This part carries the electrics in a 3D printer's base and closes it from below, 10 mm above the surface it stands on; five are needed a year. From the centre, the base measures 840 x 800 mm outside. Its 20 mm beams have M5 slots 10 mm inside that edge, and L-shaped feet cover 60 mm of both beams at each corner. On top, weighing 1.3 kg in all, go a control board (M3 at x = 0 and ±95, y = -175 and -285), a power supply 215 x 115 mm (M4 at -130 ±75, 160 ±25), a relay (M4 at 130, 130 ±23.8), three connectors (M4 at ±38 in x from 190, 252; 20, -110; 255, 215) and a small one (±17 from 255, 165). A fan with a 56 mm opening moves air through the base, and the part must be earthed.

Beams hold the edges all round, so a flat sheet without folds will do. In 1.9 mm thickness it and its load weigh under 5 kg. As a simply supported plate it sags 0.004 q a⁴ / D, under 3 mm, and 8 mm is free below.

The alloy is 5052-H32, soft enough to press in clinch standoffs, which hold the control board 6.1 mm above the sheet. The outline is 836 x 796 mm, with stepped corners that clear the feet by 1 mm. Ten M5 screws hold it to the beams.

Sixteen slots of 55 x 4 mm lie at one end of the power supply. Twelve stay uncovered, and give 2,600 mm² against the fan's 2,460 mm².

The sheet is laser-cut, and the standoffs' holes are drilled. It stays uncoated, so the earth terminal at (300, 252) touches bare metal.

CAD program (build123d, mm):

```python
"""Tray."""

from build123d import *

TRAY_T = 1.9
CLEAR = {3: 3.4, 4: 4.5, 5: 5.5}
GRID = 20
HALF = GRID / 2
WIDTH, DEPTH = 840, 800
POST_X, POST_Y = WIDTH / 2 - HALF, DEPTH / 2 - HALF
GUSSET = 3 * GRID
BOARD_AT = (0, -230)
BOARD_HOLES = [(x, y) for x in (-95, 0, 95) for y in (-55, 55)]
SUPPLY_AT, SUPPLY_HOLES = (-130, 160), [(i * 75, j * 25) for i in (-1, 1) for j in (-1, 1)]
RELAY_AT, RELAY_HOLE, TERMINALS_AT, TERMINALS_HOLE, EARTH_AT = (130, 130), 23.8, (190, 252), 38, (300, 252)
BAY_PLUG_AT, BED_PLUG_AT, PAIR_PLUG_AT, PAIR_PLUG_HOLE = (20, -110), (255, 215), (255, 165), 17  # for the loom, the bed's mains and its thermistor
TRAY_BOLTS = [(x, j * POST_Y) for x in (-260, 0, 260) for j in (-1, 1)] + [(i * POST_X, y) for i in (-1, 1) for y in (-200, 200)]
Z = Vector(0, 0, 1)
ON_FACE = (Align.CENTER, Align.CENTER, Align.MIN)
CUT = Mode.SUBTRACT


def boss(points, d, length, way=Z, mode=Mode.ADD):
    with Locations(*[Plane(point, z_dir=way) for point in points]):
        Cylinder(d / 2, length, align=ON_FACE, mode=mode)


def bore(points, d, depth, way=Z):
    boss(points, d, depth, way, CUT)


def level(points, z):
    return [(x, y, z) for x, y in points]


def outline(points, plane=Plane.XY, radius=0):
    with BuildSketch(plane) as sketch:
        with BuildLine():
            Polyline(points, close=True)
        make_face()
        if radius:
            fillet(sketch.vertices(), radius)
    return sketch.sketch


def mirrored(points):
    """A half outline on +x, closed by its image."""
    return points + [(-x, y) for x, y in reversed(points) if x]


def flat_plate(points, thick, holes, radius=3):
    """Laser-cut plate; holes by diameter. Tapped holes have their thread's diameter."""
    with BuildPart() as plate:
        extrude(outline(points, radius=radius), thick, dir=Z)
        for d, centres in holes.items():
            bore(level(centres, 0), d, thick)
    return plate.part


def shifted(points, by):
    return [(x + by[0], y + by[1]) for x, y in points]


TRAY_VENTS = [(-300 + 12 * k, y) for k in range(8) for y in (120, 190)]
STRIP_HOLES, PAIR_PLUG_HOLES = [(-TERMINALS_HOLE, 0), (TERMINALS_HOLE, 0)], [(-PAIR_PLUG_HOLE, 0), (PAIR_PLUG_HOLE, 0)]
TRAY_FITTINGS = shifted([(0, -RELAY_HOLE), (0, RELAY_HOLE)], RELAY_AT) + shifted(PAIR_PLUG_HOLES, PAIR_PLUG_AT)
TRAY_FITTINGS += [hole for strip in (TERMINALS_AT, BAY_PLUG_AT, BED_PLUG_AT) for hole in shifted(STRIP_HOLES, strip)]

x, y, notch = WIDTH / 2 - 2, DEPTH / 2 - 2, GUSSET - 1
corner = [(x, y - notch), (x - 19, y - notch), (x - 19, y - 19), (x - notch, y - 19), (x - notch, y)]
holes = {CLEAR[5]: TRAY_BOLTS, 4.2: shifted(BOARD_HOLES, BOARD_AT), CLEAR[4]: shifted(SUPPLY_HOLES, SUPPLY_AT) + TRAY_FITTINGS + [EARTH_AT]}
with BuildPart() as tray:
    add(flat_plate(mirrored([(u, -v) for u, v in corner[::-1]] + corner), TRAY_T, holes, radius=2))
    with BuildSketch():
        with Locations(*TRAY_VENTS):
            SlotOverall(55, 4, rotation=90)
    extrude(amount=TRAY_T, mode=CUT)

result = tray.part
```
